In a robot's lifting fork, two parallel bars push the lower ends of a pair of scissor arms. One part must join the bars and hold the two pins on which the arms turn.

Datum: the pins' common axis, across the fork, at its middle.
- The bars' inner faces are 41 mm either side. Each bar takes an M8 screw 22 mm forward of the axis.
- The pins are 16 mm thick. They pass through the 10 mm bars and end 22 mm from the middle.
- Each arm loads its pin 63 mm from the middle with 8.7 kN along the fork, double if one scissor set carries everything.
- A 32 mm ball screw runs lengthwise, its axis 17 mm above the datum.
- The fork's floor is 15 mm below.
- The pins must be removable.

Make 800 a year.

The pins must stay in line although the arms load them outside the bars. One solid block with a single 16 mm hole, reamed right through, seats both. I mill it from C45 flat bar, 82 x 50 x 30 mm.

Each pin has 19 mm of seat. The arm's moment about the bar is 8700 x 17 = 148 N m, which gives an edge pressure of 6 x 148 000 / (16 x 19²) = 154 MPa. It doubles with one scissor set loaded. C45 takes both.

The ball screw would run through the block, so the top has a groove 36 mm wide and 17 mm deep, with 2 mm of clearance below and beside the screw. It opens the pin hole between the two seats and leaves 6 mm beneath it. The hole is reamed before the groove is milled.

M8 threads in the ends take the bars' screws. M6 set screws from below lock the pins. The underside clears the floor by 1 mm.

The model, in CadQuery:

```python
"""Tie block. The origin lies on the slider pins' axis: one reamed hole seats both, each with a set screw from below. The ball screw passes through the groove."""

import math
import cadquery as cq

BASE_Z = 5
BASE_T = 5
BASE_IN = BASE_Z + BASE_T
PIN_D = 16
TRACK_D = 28
TRACK_T = 1
LOW_Z = BASE_IN + TRACK_T + TRACK_D / 2
TIE_X = 41
TIE_SCREW = 22
TIE_BLOCK, TIE_BLOCK_Z, SCREW_GROOVE, SET_SCREW_X = (-16, 34), (11, 41), (36, 17), 31
PITCH = {3: 0.5, 4: 0.7, 5: 0.8, 6: 1, 8: 1.25, 12: 1.75}
CORE = {3: 2.5, 4: 3.3, 5: 4.2, 6: 5, 8: 6.8, 12: 10.2}  # tap drills
LEAD_IN = 0.4
SIDES = (-1, 1)  # left, right


def tapped(x, y, m, depth):
    """A blind thread going in along -x, drilled three pitches deeper, with its 118 degree point."""
    core = CORE[m] / 2
    drill = depth + 3 * PITCH[m]
    return (
        cq.Workplane("XY")
        .polyline([
            (x, y),
            (x, y + m / 2),
            (x - depth, y + m / 2),
            (x - depth, y + core),
            (x - drill, y + core),
            (x - drill - core / math.tan(math.radians(59)), y),
        ])
        .close()
        .revolve(360, (0, y), (1, y))
    )


TIE_THREAD = 12

low, high = (z - LOW_Z for z in TIE_BLOCK_Z)
width = TIE_BLOCK[1] - TIE_BLOCK[0]

body = (
    cq.Workplane("XY", origin=(0, TIE_BLOCK[0], low))
    .box(2 * TIE_X, width, high - low, centered=(True, False, False))
    .faces(">X").workplane(origin=(0, 0, 0))
    .hole(PIN_D)
    .faces("<X or >X").edges("%CIRCLE").chamfer(LEAD_IN)
    .faces("<Z").workplane(origin=(0, 0, 0))
    .pushPoints([(s * SET_SCREW_X, 0) for s in SIDES])
    .hole(6, -low)
)

tap = tapped(TIE_X, TIE_SCREW, 8, TIE_THREAD)
groove = (
    cq.Workplane("XY", origin=(0, TIE_BLOCK[0], high - SCREW_GROOVE[1]))
    .box(SCREW_GROOVE[0], width, SCREW_GROOVE[1], centered=(True, False, False))
)

result = body.cut(tap).cut(tap.mirror("YZ")).cut(groove)
```
